- Rear shell of a 32 A plug: the handle, the wiring space and the seat of the cable clamp.
- Datum: the plug's mouth, z toward the cable, x toward the plug's key.
- Front: male thread 58 x 2 mm, twelve starts, z = 49 to 59. A slot in its wall, at z = 53 on the +y side, takes a radial 2.9 x 9.5 mm lock screw that ends at radius 25.5.
- Contacts end at z = 77. The cores need 61 mm from there, then 15 mm of sheath before the cable seal.
- Cable: 17.5 to 22.2 mm.
- Seal flange: 29 mm across, 2 mm thick, to be squeezed 0.4 mm by the foot of a collet. The foot is 31 mm across, with four 3.4 mm notches. A nut, 38 x 2 mm, closes the collet.
- The socket lid's catch drops just behind z = 105 on the -x side, at radii of about 38 to 43.5, raked 10 degrees. It must hold 100 N.
- Splashes, -20 to +40 °C; 10,000 a year.

The length follows from the wiring: 77 + 61 + 15 puts the cable seat at z = 153. From a 64 mm barrel the shell tapers to 45 mm there. The barrel narrows to 61.5 mm and swells again at z = 105, so a hand pulling the plug out does not slip.

The lug for the lid's catch is 4 mm wide and stands 11.5 mm proud. Its rear face leans 10 degrees toward the cable, so a pull draws the catch in. With 100 N on its outer 5 mm, the most stressed section is 4 x 6.9 mm, 7 mm below the tip: 100 x 4.5 / 32 = 14 MPa, which PA6 bears even when damp.

A boss gives the lock screw 6 mm of thread, where the wall alone has 3.

In the neck, a ledge 1.6 mm high stops the collet's foot, so the 2 mm seal flange is squeezed by 0.4 mm and no more. Four keys stop the collet turning.

PA6 is moulded with two jaws for the outside. The bore behind the front thread is no wider than the thread's core, so the mould's core can unscrew.

The part in CadQuery (millimetres):

```python
"""Plug grip."""

from math import radians, tan
import cadquery as cq

DRAFT = 0.5
PLAY = 0.2  # a side, between moulded pieces
TAPPING_L = 9.5
PILOT_D = 2.4
SHROUD_L = 46
FLANGE_T = 3
SHELL_WALL = 2.5
PLUG_THREAD, NECK_THREAD, THREAD_L, THREAD_PITCH = 58, 38, 10, 2
LOCK_BOSS = 7
LOCK_DIP = 3.5
LOCK_AT = 4
PLUG_GRIP_D = 64
PLUG_CONE = 105
CONE_L = 48
CONE_END_D = 45
WAIST, SWELL_L = 2.5, 9  # the barrel narrows, and swells again where the cone begins
LUG_H, LUG_L, LUG_W = 11.5, 13, 4
RAKE, RAKE_L = 10, 7  # lug and catch meet on raked faces, so that a pull draws the lid in
NECK_L = 14
COLLET_D = 29
ENTRY_D = 23
LEDGE = 1.6
FOOT_D = 31
FOOT_T = 4
FOOT_KEYS, FOOT_KEY_W = 4, 3  # keep collet and cable from turning
PLUG_SEAM = SHROUD_L + FLANGE_T
PLUG_LOCK = (0, PLUG_THREAD / 2 + TAPPING_L - LOCK_DIP, PLUG_SEAM + LOCK_AT)


def lean(height, draft=DRAFT):
    """What a drafted feature loses across, over its height."""
    return 2 * abs(height) * tan(radians(draft))


def peg(d, from_z, to_z, draft=DRAFT):
    """A round boss or core pin of diameter d at from_z; it narrows toward to_z, or widens with a negative draft."""
    return turned((0, from_z), (d, from_z), (d - lean(to_z - from_z, draft), to_z), (0, to_z))


def turned(*outline):
    """An outline of (diameter, z) revolved about z."""
    return (
        cq.Workplane("XZ")
        .polyline([(d / 2, z) for d, z in outline])
        .close()
        .revolve(360, (0, 0), (0, 1))
    )


def lock_boss():
    return peg(LOCK_BOSS, 0, LOCK_DIP + 1 - TAPPING_L, -DRAFT)


def lock_hole():
    return peg(PILOT_D, 0, LOCK_DIP - TAPPING_L - 1)


def at_lock(feature):
    """A feature turned to point out along y, at the plug's lock."""
    return feature.rotate((0, 0, 0), (1, 0, 0), -90).translate(PLUG_LOCK)


def grip_shell(outer, seam, cone, bore, *joint):
    """Barrel, cone and threaded neck; joint is the outline of the threaded end, from the bore round to the seam."""
    end, neck_bore = cone + CONE_L, COLLET_D + 2 * PLAY
    shell = turned(
        (outer, seam), (outer - WAIST, cone - SWELL_L), (outer, cone), (CONE_END_D, end),
        (NECK_THREAD, end), (NECK_THREAD, end + NECK_L),
        (FOOT_D + 1.4, end + NECK_L), (FOOT_D + 2 * PLAY, end + LEDGE), (neck_bore, end + LEDGE), (neck_bore, end),
        (ENTRY_D, end), (ENTRY_D, end - SHELL_WALL),
        (CONE_END_D - 2 * SHELL_WALL, end - SHELL_WALL), (bore - lean(cone - joint[0][1]), cone), *joint,
    )
    keys = (
        cq.Workplane("XY", origin=(0, 0, end + LEDGE))
        .polarArray(neck_bore / 2 + 1, 180 / FOOT_KEYS, 360, FOOT_KEYS)
        .rect(2, FOOT_KEY_W)
        .extrude(FOOT_T + 1, taper=DRAFT)
    )
    return shell.union(keys)


bore, depth = PLUG_THREAD - THREAD_PITCH, PLUG_SEAM + THREAD_L + 1
root, tip, back = WAIST - PLUG_GRIP_D / 2, -PLUG_GRIP_D / 2 - LUG_H, PLUG_CONE - RAKE_L * tan(radians(RAKE))
lug = (
    cq.Workplane("XZ")
    .polyline([(root, back - LUG_L), (tip, PLUG_CONE - 2), (tip, PLUG_CONE), (tip + RAKE_L, back), (root, back)])
    .close()
    .extrude(LUG_W / 2, both=True)
)

result = (
    grip_shell(PLUG_GRIP_D, PLUG_SEAM, PLUG_CONE, bore, (bore, depth), (PLUG_THREAD, depth), (PLUG_THREAD, PLUG_SEAM))
    .union(lug)
    .union(at_lock(lock_boss()))
    .cut(at_lock(lock_hole()))
)
```
